A small concave lens, 12 mm across, sits in the eyecup of an opera glass and must be held and centred from its hollow side, which has a radius of 12.92 mm. Measured forward from the lens's front rim, the cup has an M13 × 0.5 internal thread that runs from 0.4 mm behind the rim to 2.7 mm ahead of it, and then opens into a wide cone. The beam toward the lens is 10.9 mm wide at 2.8 mm ahead and narrows from there, tools reach in only from the front, stray reflections would show to the eye, and 4000 pieces a year are wanted.

Pressing on the lens's sharp rim would chip it, so the ring holds the hollow instead. Its nose is a short cone between 11 and 11.5 mm diameter that reaches 0.25 mm into the hollow and centres the glass as it tightens. Outside the cone a chamfer falls away and clears the rim by about 0.08 mm.

The 11 mm bore just lets the 10.9 mm beam through and leaves a 1 mm wall to the M13 thread. The body extends 2.8 mm ahead of the rim, which gives 1.7 mm of thread, over three turns. Two slots across the front end, 1.5 mm wide and 0.6 mm deep, take a key.

I have it turned from C360 brass tube with the nose outward, so that cone, bore and thread are cut together, then parted off and slotted on the mill. It is blackened all over because it borders the beam.

The part in FreeCAD (millimetres):

```python
"""Eye lens sleeve. z = 0 is at the lens's front rim and z rises toward the lens, so what lies ahead of the rim has negative z."""

import math

import FreeCAD as App
import Part
from FreeCAD import Vector

FINE = 0.5  # pitch of all the tube threads
SLOT_W, SLOT_DEEP = 1.5, 0.6  # for the keys of threaded rings
EYE_LENS_D = 12
EYE_LENS_R = 12.92
KEEPER_THREAD, KEEPER_L, KEEPER_BORE, KEEPER_NOSE = 13, 2.8, 11, 11.5  # the eye lens sleeve


def sag(radius, d):
    """How far a round face falls away at the diameter d."""
    return radius - math.copysign(math.sqrt(radius**2 - d**2 / 4), radius)


def keeper_nose():
    """A cone that lies in the eye lens's hollow and centres it, and a chamfer that clears its rim, as (r, z) from that rim."""
    cone = [(d / 2, sag(EYE_LENS_R, EYE_LENS_D) - sag(EYE_LENS_R, d)) for d in (KEEPER_BORE, KEEPER_NOSE)]
    return cone + [(KEEPER_THREAD / 2, -FINE)]


slot = Part.makeBox(
    SLOT_W, 2 * KEEPER_THREAD, SLOT_DEEP, Vector(-SLOT_W / 2, -KEEPER_THREAD, -KEEPER_L)
)

profile = [(KEEPER_BORE / 2, -KEEPER_L), (KEEPER_THREAD / 2, -KEEPER_L), *keeper_nose()[::-1]]
points = [Vector(r, 0, z) for r, z in profile]
sleeve = (
    Part.Face(Part.makePolygon(points + points[:1]))
    .revolve(Vector(0, 0, 0), Vector(0, 0, 1), 360)
    .cut(slot)
)

result = sleeve
Part.show(result)
```
